One axle a side hangs a rover's suspension arm on its frame, ten a year in all. Datum: the outboard face of the frame's bearings.

Inboard of it are two 15 x 28 x 7 bearings with a 7 mm ring between them, 21 mm in all; their inner rings are 19.2 mm outside. The arm's nylon hub begins 3 mm outboard. It has a hole for a 20 mm shank, milled 0.09 under size and 17 deep, then a 2 mm web with an 8.4 mm hole. An M6 bolt runs right through, with a washer outside the web and an 18 mm washer and lock nut at the inboard end. The bolt must squeeze neither the bearings' balls nor the nylon.

The arm rocks 20 degrees each way. A knock on a wheel bends the axle with 15.5 N m and pulls it with 60 N.

The bending goes through the 15 mm journal, which the bolt makes hollow. With a 6.1 mm bore it sees 48 MPa, comfortable for 6061, so steel isn't needed.

The nylon hub is the softer partner. A 20 mm seat, 17 long, keeps its pressure to about 16 MPa; at the journal's 15 mm it would be 21. Between the two is a collar 18 mm across and 3 long, which bears on the inner ring only and holds the hub off the bearings.

The journal is 0.1 mm longer than the bearing stack, so the nut's washer stops on metal and the balls stay free. At the other end an 8 mm nose passes through the hub's web to take the bolt's clamp there. It is 2.2 mm long, 0.2 more than the web: at 2 mm it would be flush, and a web that came out thick would be squeezed first. The hub keeps its place by its press fit, and the washer would catch it after 0.2 mm. The nose has only 21 mm² of metal round the bolt. The 10 N m usual for an M6 pulls about 8.3 kN, which is 395 MPa there, and 6061 yields near 275; the nylon would then take the clamp. So the nut is drawn to 4 N m and no more, which gives at most 3.3 kN and 160 MPa.

The whole axle is 43.3 mm long, turned from bar, then turned round for its nose.

The model, in CadQuery:

```python
"""Rocker axle. z = 0 is its inboard tip and +z runs outboard; the bearings' outboard face is at z = 21.1."""

import cadquery as cq

RAIL = 20
FRAME_W = 260
HUB = cq.Vector(0, 148, 0)
HUB_W = 24
ROCKER_BEARING = dict(bore=15, outside=28, width=7, ring=19.2)  # 6902
JOURNAL_PLAY = 0.01
END_FLOAT = 0.1  # a journal is this much longer than its bearings, so that the bolt doesn't load the balls
BLOCK_LIP = 2
BLOCK_BOSS = 3
ROCKER_AXLE = dict(
    bearing=ROCKER_BEARING,
    stack=RAIL - BLOCK_LIP + BLOCK_BOSS,
    collar=18,
    gap=HUB.y - HUB_W / 2 - FRAME_W / 2 - BLOCK_BOSS,
    seat=20,
)
BOLT_HOLE = 6.1
AXLE_NOSE = 8  # thin round the bolt, so the nut is drawn to 4 N m and no more
HUB_WEB = 2
NOSE_PROUD = 0.2  # the nose is this much longer than the web, so that the bolt doesn't squeeze the nylon
HEAD_SINK = 5


def axle_depth(width):
    return width - HEAD_SINK - HUB_WEB


LEAD_IN = 0.5


def journal_profile(bearing, stack, shoulder):
    """(r, z) from a journal's tip at z = 0 over its lead-in to the rim of its shoulder."""
    r, length = (bearing["bore"] - JOURNAL_PLAY) / 2, stack + END_FLOAT
    return [(r - LEAD_IN, 0), (r, LEAD_IN), (r, length), (shoulder / 2, length)]


def axle_profile(axle, width):
    """Journal, collar, the seat in a hub of that width, and a nose that carries the bolt's clamp through the hub's web."""
    root = axle["stack"] + END_FLOAT + axle["gap"]
    end, r = root + axle_depth(width), axle["seat"] / 2
    return journal_profile(axle["bearing"], axle["stack"], axle["collar"]) + [
        (axle["collar"] / 2, root),
        (r, root),
        (r, end - LEAD_IN),
        (r - LEAD_IN, end),
        (AXLE_NOSE / 2, end),
        (AXLE_NOSE / 2, end + HUB_WEB + NOSE_PROUD),
    ]


def pivot_axle(axle, width):
    profile = axle_profile(axle, width)
    length = profile[-1][1]
    return (
        cq.Workplane("XZ")
        .polyline([(0, 0), *profile, (0, length)])
        .close()
        .revolve(360, (0, 0, 0), (0, 1, 0))
        .faces("<Z")
        .workplane(origin=(0, 0, 0))
        .hole(BOLT_HOLE)
    )


result = pivot_axle(ROCKER_AXLE, HUB_W)
```
